Operators change the tools on this robot arm often, and the aluminium tool flange must not wear. Something thin is wanted between flange and tool that takes the rubbing and marks the tool face by its colour. The flange face is 50 mm across. It has a 25 mm H7 bore for the tool's spigot and eight equally spaced holes on a 40 mm circle, seven threaded M4 and one a 4 mm H7 hole for the tool's pin. Spigot and pin must still locate in the flange itself. At most 1 mm of height may be added, and the tool must sit square. The tool's own screws clamp everything, against up to 28 N m of twist. The yearly need is 100.

A flat ring does it: 0.8 mm thick when finished, laser cut from 1 mm 5052-H32 sheet to leave stock for grinding, and tumbled. It is ground parallel on both faces because any wedge would tilt the tool; 0.01 mm across 48 mm is already 0.2 mrad. Hard anodising gives the wear surface and takes the green dye.

The 26 mm bore clears the spigot by 0.5 mm a side. All eight holes are 4.5 mm, so the ring also clears the pin and never competes with the flange for location. With one hole size it fits in any of eight positions.

Between tools no screw holds the ring, so a thin film of epoxy bonds it to the flange. The epoxy cures with the ring pressed flat under a waxed dummy tool, whose pin and screws centre it.

At 48 mm outside, the ring stays 1 mm inside the flange's edge and keeps 1.75 mm of metal outside the holes.

The part in CadQuery (millimetres):

```python
"""Face ring. A hard anodised wear shim on the tool face, ground parallel. The tool's screws clamp it on the flange."""

import cadquery as cq

FLANGE_PCD = 40
FLANGE_BORE = 25
FLANGE_HOLES = 8
FLANGE_SCREW = 4
FACE_RING_D, FACE_RING_T = 48, 0.8
THREADS = {2: (0.4, 2.4, 3.8, 1.5), 2.5: (0.45, 2.9, 4.5, 2), 3: (0.5, 3.4, 5.5, 2.5), 4: (0.7, 4.5, 7, 3), 5: (0.8, 5.5, 8.5, 4)}
FACE_RING_BORE = FLANGE_BORE + 1

result = (
    cq.Workplane("XY")
    .circle(FACE_RING_D / 2)
    .circle(FACE_RING_BORE / 2)
    .polarArray(FLANGE_PCD / 2, 0, 360, FLANGE_HOLES)
    .circle(THREADS[FLANGE_SCREW][1] / 2)
    .extrude(FACE_RING_T)
)
```
